An etch bath hangs in a wet bench by a flat PVDF flange round its mouth. Carriers lifted from the bath drip on this flange, and a low kerb along its rear edge is to keep the drips from running off backward.
- The flange is 372 mm wide, and its outer corners are rounded to 4 mm. Behind the mouth it has a level land 46 mm deep, the only place for the kerb.
- At least 25 mm of that land, next to the mouth, must stay flat.
- The last 30 mm of the rear edge, at the right-hand end, stay free.
- Carriers pass over it by hand, so it may rise 20 mm at most. A full one, about 12 N, may knock against it.
- Drips are buffered hydrofluoric acid from a bath at up to 85 °C.
- It stays on the flange for good and must leave no gap beneath. 40 a year.

Acid must not creep under the kerb, so it is welded to the flange, and that asks for the flange's own plastic. PVDF also bears drips from a bath at 85 °C.

It is a plain bar routed from 10 mm sheet, 342 mm long and 15 mm wide. The length is the flange's 372 mm less the 30 mm that stay free at the right.

Laid flat, the bar stands 10 mm high. That is far more than a film of drips needs, and half of what a passing carrier allows. Its 15 mm width gives the weld a broad foot, so a knock from a carrier doesn't tip it. Flush with the rear edge, it leaves 46 - 15 = 31 mm of flat land toward the mouth.

It has no holes or grooves in which acid could stay. Its corners are rounded to 4 mm, as the flange's are: a square one at the rear left would jut out 1.7 mm over the flange's rounded corner, with a gap beneath. Only that corner needs it, but with all four alike the bar can be welded on either way round.

The model, in build123d:

```python
"""Upstand."""

from build123d import *

CORNER = 4
DECK = (890, 905)
WALL = 10
RIM_Z = DECK[1] + 15
UPSTAND = ((-186, 156), (200, 215), (RIM_Z, RIM_Z + WALL))
SUB = Mode.SUBTRACT


def mid(ends):
    return (ends[0] + ends[1]) / 2


def size(ends):
    return ends[1] - ends[0]


def across(room):
    """The axis along which a board is thin."""
    return min((2, 1, 0), key=lambda k: size(room[k]))


def extent(room):
    return [ends for k, ends in enumerate(room) if k != across(room)]


def thick(room):
    return size(room[across(room)])


def datum(room):
    """A sketch plane that takes the bench's sizes and leaves the board lying flat, its corner at the origin."""
    u, v = extent(room)
    return Plane(origin=(-u[0], -v[0], 0))


def span(u, v, r=0, mode=Mode.ADD):
    with Locations((mid(u), mid(v))):
        if r:
            RectangleRounded(size(u), size(v), r, mode=mode)
        else:
            Rectangle(size(u), size(v), mode=mode)


def holes(d, points):
    with Locations(*points):
        Circle(d / 2, mode=SUB)


def board(room, *drilled, windows=(), r=0):
    """A routed rectangular board with (diameter, places) holes and (u, v) windows."""
    with BuildPart() as part:
        with BuildSketch(datum(room)):
            span(*extent(room), r)
            for u, v in windows:
                span(u, v, CORNER, SUB)
            for d, points in drilled:
                holes(d, points)
        extrude(amount=thick(room))
    return part.part


result = board(UPSTAND, r=CORNER)  # rounded as the flange's corner under it
```
